The gear case of a scrubbing deck is closed by a flat steel cover. Grease must stay in and dirty water out, and the cover comes off for service.

The case's rim is a closed wall, 1.7 wide, that runs in straight tangents round five circles. From the front roller's shaft (rearward, up) their centres and inner radii are: (0, 0) 16.8; (64, 0) 16.8; (60.4, 42.65) 30.8; (74, 73.2) 9.9; (3.6, 42.65) 30.8. Four screw posts outside the wall hold the cover 1.4 mm off the rim. The four larger gears, two of 15.2 and two of 29.2 in radius, turn with their end faces 2.2 mm below the cover, and the largest two can float 0.2 nearer to it; the fifth gear, 5.8 in radius, comes within 1.2. The cover reaches at least to the rim's outer edge. There is splash and detergent, but no standing pressure. 4,000 a year.

The posts fix the gap at 1.4 mm, so the seal has to suit it rather than be tightened. Soft foam 2 mm thick is squeezed by 0.6, or 30 percent. It must be closed-cell nitrile rubber, which stands grease; open cells would let water and grease soak through. It needs little force, so the thin cover doesn't bow between its four screws. A hard sheet gasket would need far more.

It is die-cut as a single closed ring, without a joint to leak, and glued to the cover so that it comes off with it.

The outer edge follows the rim's outer edge. The ring is 4 mm wide, although the rim is only 1.7: a strip as narrow as the rim would stretch while being laid and could miss it. The spare 2.3 mm lies on the inside. There it hangs 0.7 over the edges of the four larger gears. At 2 mm thick it is 0.2 clear of their faces, but the largest two can float by just that 0.2, so as drawn their teeth can rub the foam and shred it into the grease. Before it is made, the inner edge must move out by 1.2, which leaves the ring 2.8 mm wide: it then lies 0.5 outside the teeth, and is still 1.1 wider than the rim. The foam's thickness needs checking on delivery, as it sets the squeeze.

The model, in build123d:

```python
"""Gear gasket. x runs rearward and y up, with the front roller's shaft at (-120, 30). The face at z = 2 is glued to the cover."""

import math
from build123d import *

ROLLER_D = 60
ROLLER_Y = (-120, -56)
ROLLER_Z = ROLLER_D / 2
MODULE = 0.8
GEAR_TEETH = 36
IDLER_TEETH = 71
PINION_TEETH = 12
PINION_SHIFT = 0.3
IDLER_Y = tuple(sum(ROLLER_Y) / 2 + s * MODULE * IDLER_TEETH / 2 for s in (-1, 1))
IDLER_Z = ROLLER_Z + math.sqrt((MODULE * (GEAR_TEETH + IDLER_TEETH) / 2) ** 2 - (IDLER_Y[0] - ROLLER_Y[0]) ** 2)
PINION_Y, PINION_REACH = -46, MODULE * ((IDLER_TEETH + PINION_TEETH) / 2 + PINION_SHIFT)
PINION_Z = IDLER_Z + math.sqrt(PINION_REACH ** 2 - (PINION_Y - IDLER_Y[1]) ** 2)
polar = lambda r, degrees: (r * math.cos(math.radians(degrees)), r * math.sin(math.radians(degrees)))


def gear_room(grow):
    """The outline that wraps the gear train."""
    wheels = [(Vector(y, z), MODULE * (teeth / 2 + 1) + (4 if teeth == PINION_TEETH else 1.3)) for y, z, teeth, _ in (*GEARS, IDLERS[1], PINION, IDLERS[0])]
    pairs = list(zip(wheels, wheels[1:] + wheels[:1]))
    outs = [Vector(*polar(1, math.degrees(math.atan2((q - p).Y, (q - p).X) - math.acos((r - s) / (q - p).length)))) for (p, r), (q, s) in pairs]
    edges = []
    for ((p, r), (q, s)), before, out in zip(pairs, outs[-1:] + outs, outs):
        edges += [Edge.make_three_point_arc(*[p + way * (r + grow) for way in (before, (before + out).normalized(), out)]),
                  Edge.make_line(p + out * (r + grow), q + out * (s + grow))]
    return Wire(edges)


def meshed(driver, follower):
    """The follower's angle at which a gap faces the driver's tooth; each is (y, z, teeth), the driver with its angle."""
    toward = math.degrees(math.atan2(follower[1] - driver[1], follower[0] - driver[0]))
    return (*follower, toward + 180 + (180 + (toward - driver[3]) * driver[2]) / follower[2])


PINION = (PINION_Y, PINION_Z, PINION_TEETH, 0)
REAR_IDLER = meshed(PINION, (IDLER_Y[1], IDLER_Z, IDLER_TEETH))
IDLERS = [meshed(REAR_IDLER, (IDLER_Y[0], IDLER_Z, IDLER_TEETH)), REAR_IDLER]
GEARS = [meshed(idler, (y, ROLLER_Z, GEAR_TEETH)) for idler, y in zip(IDLERS, ROLLER_Y)]
GASKET = 2

with BuildPart() as part:
    extrude(Face(gear_room(2), [gear_room(-2)]), GASKET, dir=(0, 0, 1))

result = part.part
```
